Each rotor of a small drone has a motor beside its shaft. This part holds the motor and both shaft bushes in line. Datum: rotor axis at the pod's floor, z up, motor toward −x, mm.

- Motor: can 8.5 × 20, lower end at z 6, axis at x −11.67, leads on top, which come down past its −x side. It runs hot, and must push out by hand. Its 4.5 mm pinion reaches up to z 5.4.
- Bushes: 4.06 × 2, with 5 × 0.5 flanges facing outward; flange seats at z 6.5 and 32.
- Gear below: radius 10.05, rim's top at z 4.7 in flight, when its 4.5 hub bears on the lower bush's flange. Five windows, from radius 4.5 to 7.8, let the carrier's screws and their driver through.
- Pod: two posts, 3.4 across, at (−1.9, ±5.85), ending at z 7.5 with 1.06 pilots; a 7.7 hole round the rotor axis at z 23.
- Loads: 1 N at the teeth, 0.62 N of lift.
- 200,000 a year.

The gears mesh well only if 11.67 mm stays 11.67 mm, so motor seat and lower bush belong in one piece. Nylon (PA6) stands the motor's heat better than ABS. It takes up moisture, though: in ordinary air it grows by about 0.6%. That would open the centres by 0.07 mm, which only adds backlash.

A 1 mm plate joins everything. From it rises a tube, 7.3 mm across at its top, for the upper bush; it passes the pod's 7.7 mm hole. Both bush seats are 4.0 mm, a 0.06 mm press, and the bore between them narrows a little.

The motor's ring stands 0.1 mm clear of the can. Only three ribs, 1 mm wide, grip it, each by 0.07 mm over 5 mm when dry. The ring springs between them, so the grip yields to a thumb. A grip of 0.045 mm, moulded dry, would not outlast heat: moisture widens the seat's radius by 0.025 mm, and 50 K of warmth by 0.016 mm more than the steel can's (90 against 12 millionths per kelvin), which leaves 0.004 mm of the 0.045. So the ribs, and only they, are moulded 0.025 mm further in: that gives 0.07 mm of grip dry, 0.045 in ordinary air and 0.029 on a hot motor. Cut for moist nylon throughout, the mould would bring a dry part's centres 0.07 mm too close, with 0.005 mm left between the gears' tips and roots. Two cups fit over the posts and locate the part, with a screw through each from below. Everything draws along the shaft.

The model, in FreeCAD:

```python
"""Carrier. Holds the motor and both bushes, so that one moulding sets the mesh but for its tube."""

import math
import FreeCAD as App
import Part
from FreeCAD import Vector

UP = 1
WALL, DRAFT = 1.0, 0.75
TIGHT, SLIP, LEAD_IN = 0.045, 0.1, 0.3  # on the radius of a pressed and of a loose seat in plastic, and the chamfer that leads into it
SMALL_CLEAR = 0.8
SMALL_BOSS = 1.7
POD_SPLIT = 7.5
MODULE = 0.3
GEAR_TEETH = 65
PINION_TEETH = 12
PINION_SHIFT = 0.4
MOTOR_X = -MODULE * ((GEAR_TEETH + PINION_TEETH) / 2 + PINION_SHIFT)  # centre distance of the stage
GEAR_WINDOWS = 5
GEAR_WINDOW_R = (4.5, 7.8)
CARRIER_SCREWS = [(r * math.cos(a), s * r * math.sin(a)) for r, a in [(sum(GEAR_WINDOW_R) / 2, 1.5 * math.tau / GEAR_WINDOWS)] for s in (1, -1)]
CUP_R, CUP_H = 2.75, 2.5  # the carrier's ears are cups that fit over the shell's bosses
PINION_WAY_R = 2.4
MOTOR_R = 4.25
MOTOR_Z = 6
MOTOR_GRIP = 5
CRUSH_RIBS, CRUSH_W = 3, 1  # grip the can
MOISTURE = 0.025  # widens the seat's radius in ordinary air, so the ribs are moulded as much further in
BUSH_R, BUSH_L, BUSH_FLANGE_R, BUSH_FLANGE_T = 2, 2, 2.5, 0.5  # 4 x 2 seat
TUBE_R = 3.65
TUBE_H = 32.5
SOCKET_H = 12


def tan(degrees):
    return math.tan(math.radians(degrees))


def peg(r, tip, root, at=(0, 0), draft=DRAFT, seam=53):
    """A boss or core pin along z: radius r at its tip, widening to its root. Its seam, in degrees from x, is best put where no part of the wall is left."""
    h, base = abs(root - tip), Vector(*at, min(tip, root))
    if draft:
        wide = r + h * tan(draft)
        r0, r1 = (r, wide) if root > tip else (wide, r)
        shape = Part.makeCone(r0, r1, h, base)
    else:
        shape = Part.makeCylinder(r, h, base)
    return shape.rotated(base, Vector(0, 0, 1), seam)


def lead_in(r, z, side, at=(0, 0)):
    """The chamfer of a hole whose mouth, at z, looks up or down."""
    return peg(r - SLIP, z - side * (LEAD_IN + SLIP), z + side * SLIP, at, 45)


def fin(xs, ys, tip, root, draft=DRAFT):
    """A rib or block along z: xs by ys at its tip, widening to its root."""
    (x0, x1), (y0, y1) = sorted(xs), sorted(ys)
    wires = []
    for z, g in [(tip, 0), (root, abs(root - tip) * tan(draft))]:
        points = [Vector(x0 - g, y0 - g, z), Vector(x1 + g, y0 - g, z), Vector(x1 + g, y1 + g, z), Vector(x0 - g, y1 + g, z)]
        wires.append(Part.makePolygon(points + points[:1]))
    return Part.makeLoft(wires, True, True)


def carrier_bore():
    low, middle, top = POD_SPLIT - WALL, TUBE_H / 2 + 3, TUBE_H - BUSH_FLANGE_T
    return [(0, low), (BUSH_R, low), (BUSH_R, low + BUSH_L + 0.2), (BUSH_R - 0.2, middle), (BUSH_R, top - BUSH_L - 0.2), (BUSH_R, top), (BUSH_FLANGE_R + 0.05, top), (BUSH_FLANGE_R + 0.05, TUBE_H), (0, TUBE_H)]


def motor_seat():
    """For an 8.5 mm can. The ring stands clear of it and springs between three ribs, which keep their grip when the motor is hot and let a hand push it out."""
    grip = MOTOR_R - TIGHT - MOISTURE
    seat = peg(MOTOR_R + SLIP, MOTOR_Z, SOCKET_H + 1, draft=0.55, seam=360 / CRUSH_RIBS)
    rib = Part.makeBox(2, CRUSH_W, 3 * SOCKET_H, Vector(MOTOR_R - 1, -CRUSH_W / 2, -1.5 * SOCKET_H))
    for i in range(CRUSH_RIBS):
        seat = seat.cut(rib.rotated(Vector(0, 0, 0), Vector(0, 0, 1), i * 360 / CRUSH_RIBS))
    seat = seat.fuse(peg(grip, MOTOR_Z, SOCKET_H + 1, draft=0))
    seat = seat.fuse(peg(grip, MOTOR_Z + MOTOR_GRIP, SOCKET_H + 0.1, draft=20, seam=180))
    return seat.removeSplitter()


low, socket, rim = POD_SPLIT - WALL, MOTOR_R + 1, POD_SPLIT + CUP_H

outline = [Vector(0, 4.3, low), Vector(MOTOR_X, 4, low), Vector(MOTOR_X, -4, low), Vector(0, -4.3, low)]
plate = Part.Face(Part.makePolygon(outline + outline[:1])).extrude(Vector(0, 0, WALL))
plate = plate.multiFuse([
    peg(TUBE_R + 0.8, low, POD_SPLIT, draft=0, seam=180),
    peg(socket + 0.2, low, POD_SPLIT, (MOTOR_X, 0), 0, seam=0),
]).removeSplitter()

carrier = plate.multiFuse([
    peg(TUBE_R, TUBE_H, POD_SPLIT, draft=0.55),
    *[peg(CUP_R, rim, low, (x, y), seam=math.degrees(math.atan2(-y, -x))) for x, y in CARRIER_SCREWS],
    peg(socket, SOCKET_H, POD_SPLIT, (MOTOR_X, 0), 0.55),
    fin((MOTOR_X + 3, -2), (-WALL / 2, WALL / 2), SOCKET_H - 0.5, POD_SPLIT),
    peg(socket, MOTOR_Z - WALL * 0.95, low, (MOTOR_X, 0)),
]).removeSplitter()

for at in CARRIER_SCREWS:
    carrier = carrier.cut(peg(SMALL_BOSS + SLIP, POD_SPLIT, rim + 1, at))
    carrier = carrier.cut(lead_in(SMALL_BOSS + SLIP, rim, UP, at))
    carrier = carrier.cut(peg(SMALL_CLEAR, low - 1, rim, at, 0))
carrier = carrier.cut(motor_seat().translated(Vector(MOTOR_X, 0, 0)))
carrier = carrier.cut(peg(PINION_WAY_R, 0, POD_SPLIT, (MOTOR_X, 0), 0))
carrier = carrier.cut(fin((MOTOR_X - 7, MOTOR_X - 3), (-1.2, 1.2), POD_SPLIT + 2, SOCKET_H + 1))  # way for the leads

bore = [Vector(x, 0, z) for x, z in carrier_bore()]
carrier = carrier.cut(Part.Face(Part.makePolygon(bore + bore[:1])).revolve(Vector(0, 0, 0), Vector(0, 0, 1), 360))

result = carrier.removeSplitter()
Part.show(result)
```
